- Raises and lowers a boring quill against 4 kN, turned by hand levers or a cone clutch.
- Datum: the quill's axis; + is the hand side.
- Rack: module 2, 20°, 36 mm wide at its pitch line, which is 24 mm from the shaft's axis.
- Plain bearings: 25 mm from −54 to −18; 30 mm from +18 to +52. The shaft enters through a 54 mm bore on the hand side.
- On 25 mm: a sliding cone, +54 to +96, on an 8 × 40 key; a loose wheel, to be retained at +128; a dial and hub from +177.5, on another such key.
- A thrust bearing, 10 × 24 × 4 mm, sits on the shaft's end, at +266.
- A 10 mm rod inside moves the cone by a 5 mm cross pin at +67, 1.25 mm each way.
- A balance spring, 1 mm thick, hooks in from −100 to −56.
- 40 a year.

The rack's distance fixes the pinion at 24 teeth of module 2. Its 52 mm over the tips just pass the 54 mm bore, so pinion and shaft can be one piece. The teeth are 36 mm wide, like the rack. At 4 kN they bend with 4,000 / (36 × 2 × 0.337) = 165 N/mm². I use 16MnCr5, turned, hobbed, case-hardened and ground.

The journals are 24.95 and 29.95 mm. The thicker one is on the hand side, where the torque comes in.

From the hand end a 10.2 mm bore is gun-drilled down to +55 for the rod. A cross hole of 7.5 mm at +67 gives the 5 mm pin its 1.25 mm each way. Two keyseats of 40 mm take the cone's key and the one for dial and hub. A groove at +128 takes a retaining ring for the loose wheel.

At the far end a slit of 1.2 mm, wire-cut after hardening, holds the spring's tongue without a screw.

The part in FreeCAD (millimetres):

```python
"""Pinion shaft. Bored for the draw rod, and slit at its far end for the balance spring."""

import math
import FreeCAD as App
import Part
from FreeCAD import Vector

UP = Vector(0, 0, 1)
REAR = Vector(1, 0, 0)
LEFT = Vector(0, 1, 0)
ORIGIN = Vector(0, 0, 0)
PLAY = 0.05
TIGHT = 0.02
BACKLASH = 0.15
SHAFT_D = 25
FEED_SIDE_Y = -165
FEED_COVER_T = 12
RACK_MODULE = 2
PINION_TEETH = 24
DIAL_Z = -FEED_SIDE_Y + FEED_COVER_T + 0.5
PINION_HALF = 18
PINION_BUSH_END = 52
PINION_END = 270
PINION_KEYS_Z = (75, DIAL_Z + 22)
FEED_CLIP_Z = 128
DRAW_PIN_Z = 67
DRAW_PITCH = 1.25
DRAW_BORE = 10.2
DRAW_THRUST = (10, 24, 4)
BALANCE_Z = (-100, -56)


def polar(radius, degrees):
    return radius * math.cos(math.radians(degrees)), radius * math.sin(math.radians(degrees))


def stepped(start, steps, lead=0.8):
    """A shaft along z through steps (diameter, end), chamfered at both ends."""
    points, z = [], start
    for diameter, end in steps:
        points += [(diameter / 2, z), (diameter / 2, end)]
        z = end
    r0, r1 = points[0][0], points[-1][0]
    first = [(r0 - lead, start), (r0, start + lead)]
    last = [(r1, z - lead), (r1 - lead, z)]
    section = [(0, start), *first, *points[1:-1], *last, (0, z), (0, start)]
    wire = Part.makePolygon([Vector(r, 0, h) for r, h in section])
    return Part.Face(wire).revolve(ORIGIN, UP, 360)


def keyseat(diameter, middle, length, play=-TIGHT):
    """In a shaft along z, on its +x side."""
    width, depth = 8, 4  # DIN 6885
    r = (width + play) / 2
    x = diameter / 2 - depth
    low, high = middle - length / 2 + r, middle + length / 2 - r
    a, b, c, d = Vector(x, -r, low), Vector(x, r, low), Vector(x, r, high), Vector(x, -r, high)
    wire = Part.Wire([
        Part.Arc(a, Vector(x, 0, low - r), b).toShape(),
        Part.LineSegment(b, c).toShape(),
        Part.Arc(c, Vector(x, 0, high + r), d).toShape(),
        Part.LineSegment(d, a).toShape(),
    ])
    return Part.Face(wire).extrude(REAR * (depth + 1))


def flank(module, count, backlash=BACKLASH):
    """Radii and half angles of an involute tooth of 20 degrees, from root to tip."""
    pitch, pressure = module * count / 2, math.radians(20)
    base, root, tip = pitch * math.cos(pressure), pitch - 1.25 * module, pitch + module

    def involute(angle):
        return math.tan(angle) - angle

    def half(r):
        return math.pi / 2 / count - backlash / 4 / pitch + involute(pressure) - involute(math.acos(min(base / r, 1)))

    return [(r, math.degrees(half(r))) for r in (root, base, (base + tip) / 2, tip)]


def gear(module, count, start, end):
    """A spur gear; one tooth is centred on +x."""
    side = flank(module, count)

    def point(r, angle):
        return Vector(*polar(r, angle), start)

    edges = []
    for k in range(count):
        angle, after = 360 * k / count, 360 * (k + 1) / count
        rise = [point(r, angle - half) for r, half in side]
        fall = [point(r, angle + half) for r, half in side[::-1]]
        edges += [
            Part.LineSegment(rise[0], rise[1]).toShape(),
            Part.Arc(*rise[1:]).toShape(),
            Part.Arc(rise[-1], point(side[-1][0], angle), fall[0]).toShape(),
            Part.Arc(*fall[:3]).toShape(),
            Part.LineSegment(fall[2], fall[3]).toShape(),
            Part.LineSegment(fall[3], point(side[0][0], after - side[0][1])).toShape(),
        ]
    return Part.Face(Part.Wire(edges)).extrude(UP * (end - start))


shaft = stepped(BALANCE_Z[0], [
    (SHAFT_D - PLAY, -PINION_HALF),
    (30 - PLAY, PINION_BUSH_END),
    (SHAFT_D - PLAY, FEED_CLIP_Z),
    (23.9, FEED_CLIP_Z + 1.3),
    (SHAFT_D - PLAY, PINION_END - DRAW_THRUST[2]),
])
shaft = shaft.fuse(gear(RACK_MODULE, PINION_TEETH, -PINION_HALF, PINION_HALF)).removeSplitter()
for z in PINION_KEYS_Z:
    shaft = shaft.cut(keyseat(SHAFT_D, z, 40))
bore_start = DRAW_PIN_Z - 12
shaft = shaft.cut(Part.makeCylinder(DRAW_BORE / 2, PINION_END - bore_start, Vector(0, 0, bore_start)))
shaft = shaft.cut(Part.makeCylinder((5 + 2 * DRAW_PITCH) / 2, 80, Vector(0, -40, DRAW_PIN_Z), LEFT))
shaft = shaft.cut(Part.makeBox(2 * SHAFT_D, 1.2, BALANCE_Z[1] - BALANCE_Z[0], Vector(-SHAFT_D, -0.6, BALANCE_Z[0])))

result = shaft.removeSplitter()
Part.show(result)
```
